- Bearing for a gripper arm that is swung by hand through 270°, and also the passage for its vacuum.
- Datum: floor of the seat in the arm's hub, heights upward.
- Seat: 15 mm bore, 12.2 deep, in cast aluminium. A 3 mm air hole enters its side at 5.9.
- Pin: 11.96 mm stainless, with a ring groove and cross hole at 5.9, and O-rings of 1.5 mm cord at 2.2 and 9.6. It is pushed in from below, O-rings fitted.
- Air must flow from arm to pin at every angle.
- No grease: dry friction washers lie just above and below.
- Tilting load 2.9 Nm, mostly borne by those washers.
- 8,000 a year.

Running dry on stainless at hand speed calls for bronze. I turn the bush from phosphor bronze, bore, outside and groove in one chucking, so that they are concentric.

It is 12 mm long, just under the seat's depth. The outside is 0.045 mm over the seat for a press fit. That closes the bore by about 0.02 mm, so I turn it to 12.02 and it ends at 12.

The arm's air hole meets the bush at an unknown angle after pressing. A groove outside, 3 mm wide and 0.6 deep, collects the air wherever that is. Four cross holes lead it inward. One 3 mm hole would have the same area, but the pin's upper O-ring has to pass it during assembly; at 1.5 mm, an O-ring rides over.

The lower end of the bore has a slim lead-in, 0.35 mm over 0.9 mm, to squeeze the O-rings in without cutting them.

The model, in CadQuery:

```python
"""Bush."""

import cadquery as cq

cord = 1.5
z_air = 50.7
pin_d = 12
air_groove_w = 3
bush_d, z_bush, bush_length, bush_press, bush_closes = 15, 44.8, 12, 0.045, 0.02  # the press closes the bore to 12 H7

outer, inner, low, high = (bush_d + bush_press) / 2, (pin_d + bush_closes) / 2, z_air - z_bush - air_groove_w / 2, z_air - z_bush + air_groove_w / 2
bush = (
    cq.Workplane("XZ")
    .polyline([
        (inner + 0.35, 0), (outer - 0.3, 0), (outer, 0.8),
        (outer, low), (outer - 0.6, low), (outer - 0.6, high), (outer, high),
        (outer, bush_length), (inner, bush_length), (inner, 0.9),
    ])
    .close()
    .revolve(360, (0, 0, 0), (0, 1, 0))
)

for plane in ("XZ", "YZ"):
    bush_holes = (
        cq.Workplane(plane, origin=(0, 0, z_air - z_bush))
        .circle(cord / 2)  # small enough for the O-ring to ride over
        .extrude(bush_d / 2, both=True)
    )
    bush = bush.cut(bush_holes)

result = bush
```
